This body holds the springs that relieve a robot's shoulder, and rocks on a cross axis while a rod draws the springs together. Measured forward from that axis, the springs, 284 mm across like the piston behind them, bear at +378 mm; a closing plate lies at -110 mm, with eight M12 screws on a 324 mm circle, in pairs 28° apart about the diagonals; and the rod's guide enters at +415 mm with a 90 mm spigot and four M8 screws on a 118 mm circle. Two roller bearings, 50 mm bore and 28 mm wide, sit in ears whose inner faces are 178 mm either side of the middle, and share a pull that rises from 23 to 49 kN. It works in dust and oil mist, is lifted by an M12 eyebolt, and 400 are needed a year.

The body has to join a long spring chamber to two stub shafts at right angles to it. I cast both in one piece in ductile iron, in sand, with a single core that leaves through the open rear. Only the ends, the trunnions and the eyebolt's hole are machined.

The chamber stays as cast at 292 mm, which gives the springs 4 mm a side. The wall is 14 mm. At 49 kN its section of 13,500 mm² sees under 4 MPa, so the wall is there for casting and stiffness.

Each trunnion carries 24.5 kN, 14 mm from its shoulder: 343 Nm, or 28 MPa at 50 mm. They are milled to 49.97 mm to slide into the inner rings, on which the load stands still. Conical bosses, 124 mm across at the root, lead the force into the wall. The rear flange grows to 352 mm for the M12 threads, and still passes between the ears. A lug on the side takes the eyebolt. The shank of an M12 eyebolt to DIN 580 is 20.5 mm long: in a hole 16 mm deep the collar would stand 4.5 mm off the lug, and the shank could bend under the hoist. So the lug rises to 182 mm from the chamber's axis, and the hole goes 26 mm deep with at least 22 mm of full thread; that leaves 10 mm of iron under it.

The part in CadQuery (millimetres):

```python
"""Balancer housing."""

import math
import cadquery as cq

O = (0, 0)


def polar(radius, angle, centre=O):
    return centre[0] + radius * math.cos(math.radians(angle)), centre[1] + radius * math.sin(math.radians(angle))


def circle(pcd, count, start=0, centre=O):
    return [polar(pcd / 2, start + 360 * k / count, centre) for k in range(count)]


PIVOT_BEARING = (50, 90, 28)
FEET = (45, 135, 225, 315)
CHEEK_IN = 12
BALANCER_Y = 190
TRUNNION_Y = BALANCER_Y - CHEEK_IN  # the trunnion's shoulder
PIVOT_PIN_D = PIVOT_BEARING[0] - 0.03  # the pull stands still on the inner rings, so the trunnions slide in, with retaining compound
CAN_REAR = -110
CAN_NOSE = 415
SPRING_FRONT = 378
CAN = [(0, CAN_REAR), (176, CAN_REAR), (176, -72, 8), (160, -55, 10), (160, CAN_NOSE - 19, 22), (80, CAN_NOSE - 15, 8), (76, CAN_NOSE), (0, CAN_NOSE)]
CAN_ROOM = [(0, CAN_REAR - 60), (146, CAN_REAR - 60), (146, SPRING_FRONT, 6), (42, SPRING_FRONT, 5), (42, CAN_NOSE + 60), (0, CAN_NOSE + 60)]
END_PLATE_T = 12
CAN_LUG, CAN_LUG_X = (0, 140), 182  # M12 for an eyebolt to DIN 580: at least 22 of full thread for its shank of 20.5
PITCH = {8: 1.25, 12: 1.75}
END_PLATE_BOLTS = [polar(162, a + b) for a in FEET for b in (-14, 14)]
GUIDE_BOLTS = circle(118, 4, 45)


def outline(plane, corners):
    """A polygon with sharp or rounded corners; the first one is sharp."""
    sketch = cq.Workplane(plane).moveTo(*corners[0])
    for before, corner, after in zip(corners, corners[1:], [*corners[2:], corners[0]]):
        if len(corner) == 2:
            sketch = sketch.lineTo(*corner)
            continue
        p, size = cq.Vector(*corner[:2]), corner[2]
        a = (cq.Vector(*before[:2]) - p).normalized()
        b = (cq.Vector(*after[:2]) - p).normalized()
        half = a.getAngle(b) / 2
        back = size / math.tan(half)
        start, end = p + a * back, p + b * back
        middle = p + (a + b).normalized() * (size / math.sin(half) - size)
        sketch = sketch.lineTo(start.x, start.y).threePointArc((middle.x, middle.y), (end.x, end.y))
    return sketch.close()


def turned(profile, axis="Z"):
    """Revolves a profile of (radius, level) corners about the Z or the Y axis."""
    solid = outline({"Z": "XZ", "Y": "XY"}[axis], profile).revolve(360, (0, 0, 0), (0, 1, 0))
    if axis == "Z":
        return solid.rotate((0, 0, 0), (0, 0, 1), 7)
    return solid.rotate((0, 0, 0), (0, 1, 0), -7)


def thread_depth(d, length, grip):
    return math.ceil(length - grip + 2 * PITCH[d])


def balancer_body():
    end, r = TRUNNION_Y + PIVOT_BEARING[2], PIVOT_PIN_D / 2
    can = turned(CAN)
    for s in (-1, 1):
        pin = [(30, s * TRUNNION_Y), (r, s * TRUNNION_Y), (r, s * (end - 1)), (r - 1, s * end)]
        trunnion = turned([(0, s * 140), (62, s * 140), (52, s * (TRUNNION_Y - 5), 5), (31, s * (TRUNNION_Y - 4)), *pin, (0, s * end)], "Y")
        can = can.union(trunnion)
        can = can.edges("%BSPLINE").filter(lambda e: s * e.Center().y > 100).fillet(6)
    lug = cq.Workplane("YZ", origin=(150, *CAN_LUG)).circle(25).extrude(CAN_LUG_X - 150, taper=8)
    can = can.union(lug)
    return can.edges("%BSPLINE").filter(lambda e: e.Center().x > 100).fillet(6)


can = balancer_body().cut(turned(CAN_ROOM))

# A seat with a lead-in chamfer at its mouth.
can = can.cut(turned([(0, CAN_NOSE), (46, CAN_NOSE), (45, CAN_NOSE - 1), (45, SPRING_FRONT - 1), (0, SPRING_FRONT - 1)]))

can = can.cut(cq.Workplane("YZ", origin=(CAN_LUG_X, *CAN_LUG)).circle(12 / 2).extrude(-26))
can = can.cut(
    cq.Workplane("XY", origin=(0, 0, CAN_REAR))
    .pushPoints(END_PLATE_BOLTS)
    .circle(12 / 2)
    .extrude(thread_depth(12, 30, END_PLATE_T))
)
can = can.cut(
    cq.Workplane("XY", origin=(0, 0, CAN_NOSE))
    .pushPoints(GUIDE_BOLTS)
    .circle(8 / 2)
    .extrude(-thread_depth(8, 25, 14))
)

result = can
```
